A hollow shaft takes the pitch drive through a robot's forearm, and a Ø14 bar for another drive turns inside it. Distances run back from the front bevel gear's apex, in mm.

Outside:
- bevel gear, bore 25, hub end at 54
- two ball bearings, bore 30, 54 to 72
- Ø34 seals, running within 72 to 86 and 842 to 856
- ball bearing, bore 30, 856 to 865
- spur wheel, bore 30, 865 to 883, with a circlip behind it

Both gears have keys 6 × 14, sunk 2.5.

Inside, for the bar:
- bush, Ø18 outside, 30 to 42
- needle bearing, Ø20, 673 to 689, fitted from the tail
- ball bearing, Ø24, 883 to 889

The shaft passes Ø40 openings. It carries 17 N m at peak and runs at 1,970 rpm. 300 a year.

At 859 mm long, whirling matters more than torque. A tube of 35 outside and 17 inside, with the bar's mass added, whirls at about 6,800 rpm, far above 1,970. It clears the Ø40 openings by 2.5 mm all round.

I start from drawn 42CrMo4 tube, which saves a deep bore, and turn both ends. The outside steps down from Ø35 to the Ø34 seal lands, the Ø30 bearing seats and the Ø25 nose, so each part slides on from its own end and meets a shoulder. The steel can be induction hardened under the seals; lands and journals are then ground.

From the tail the bore is opened to 20.5, so the needle bearing slides freely to its Ø20 seat.

The thinnest place is under the front key, where 1 mm is left over the bush's last 4 mm. Torsion in the nose is only about 8 MPa, and the gear's press fit takes the torque first.

CAD program (OpenSCAD, mm):

```openscad
// Pitch shaft.

$fn = 96;

FOREARM_L = 1025;
B_BEVEL_PINION_BORE = 25;
B_BEVEL_PINION_BACK = 54;     // from the apex to the hub's end
LOW_KEY = [6, 4, 14, 2.5];    // width, height, length, sunk: how deep it lies in the shaft
PINION_KEY_Z = 45;
BEARING_6906 = [30, 47, 9];   // bore, outside, width
BEARING_6901 = [12, 24, 6];
BAR_BUSH = [14, 18, 12];
STEADY_NEEDLES = [14, 20, 16];

TUBE_BACK = 136 - FOREARM_L;
TUBE_NOSE = -30;
TUBE_D = 35;
TUBE_BORE = 17;
STEADY_Z = TUBE_BACK + 200;
STEADY_WAY = 20.5;
STEADY_SEAT = [
    [TUBE_BORE / 2, STEADY_Z + 20],
    [STEADY_NEEDLES[1] / 2, STEADY_Z + 19.5],
    [STEADY_NEEDLES[1] / 2, STEADY_Z],
    [STEADY_WAY / 2, STEADY_Z]
];
TUBE_GEAR_Z = TUBE_BACK + 6;
TUBE_SHOULDER = TUBE_BACK + 33;
TUBE_FRONT_SHOULDER = -B_BEVEL_PINION_BACK - 2 * BEARING_6906[2];

// Radius, z and, where the corner is bevelled, the chamfer.
PITCH_TUBE = [
    [BEARING_6901[1] / 2, TUBE_BACK, 0.3],
    [15, TUBE_BACK, 0.5],
    [15, TUBE_SHOULDER],
    [17, TUBE_SHOULDER, 0.5],
    [17, TUBE_SHOULDER + 14],
    [TUBE_D / 2, TUBE_SHOULDER + 15],
    [TUBE_D / 2, TUBE_FRONT_SHOULDER - 15],
    [17, TUBE_FRONT_SHOULDER - 14],
    [17, TUBE_FRONT_SHOULDER, 0.5],
    [15, TUBE_FRONT_SHOULDER],
    [15, -B_BEVEL_PINION_BACK, 0.5],
    [B_BEVEL_PINION_BORE / 2, -B_BEVEL_PINION_BACK],
    [B_BEVEL_PINION_BORE / 2, TUBE_NOSE, 0.5],
    [BAR_BUSH[1] / 2, TUBE_NOSE, 0.3],
    [BAR_BUSH[1] / 2, TUBE_NOSE - 12],
    [TUBE_BORE / 2, TUBE_NOSE - 12],
    each STEADY_SEAT,
    [STEADY_WAY / 2, TUBE_GEAR_Z],
    [BEARING_6901[1] / 2, TUBE_GEAR_Z]
];
TUBE_CIRCLIP = [28.6, TUBE_GEAR_Z - 1.6, TUBE_GEAR_Z];   // diameter, z0, z1
TUBE_KEYS = [TUBE_GEAR_Z + 9, -PINION_KEY_Z];

function xy(p) = [p[0], p[1]];

// The point at a distance from a towards b.
function towards(a, b, distance) = a + (b - a) * distance / norm(b - a);

// An outline with its chamfers cut.
function outline(points) = [
    for (k = [0 : len(points) - 1])
        let (
            n = len(points),
            here = xy(points[k]),
            before = xy(points[(k + n - 1) % n]),
            after = xy(points[(k + 1) % n]),
            size = points[k][2]
        )
        each len(points[k]) > 2
            ? [towards(here, before, size), towards(here, after, size)]
            : [here]
];

// A profile revolved about z.
module turned(profile) {
    rotate_extrude()
        polygon(outline(profile));
}

module key_outline(key) {
    hull()
        for (side = [-1, 1])
            translate([0, side * (key[2] - key[0]) / 2])
                circle(d = key[0]);
}

// A shaft's key seat, on +x.
module keyseat(d, key, z) {
    translate([d / 2 - key[3], 0, z])
        rotate([90, 0, 90])
            linear_extrude(key[1])
                key_outline(key);
}

module groove(d, z0, z1) {
    rotate_extrude()
        translate([d / 2, z0])
            square([10, z1 - z0]);
}

difference() {
    turned(PITCH_TUBE);
    groove(TUBE_CIRCLIP[0], TUBE_CIRCLIP[1], TUBE_CIRCLIP[2]);
    keyseat(BEARING_6906[0], LOW_KEY, TUBE_KEYS[0]);
    keyseat(B_BEVEL_PINION_BORE, LOW_KEY, TUBE_KEYS[1]);
}
```
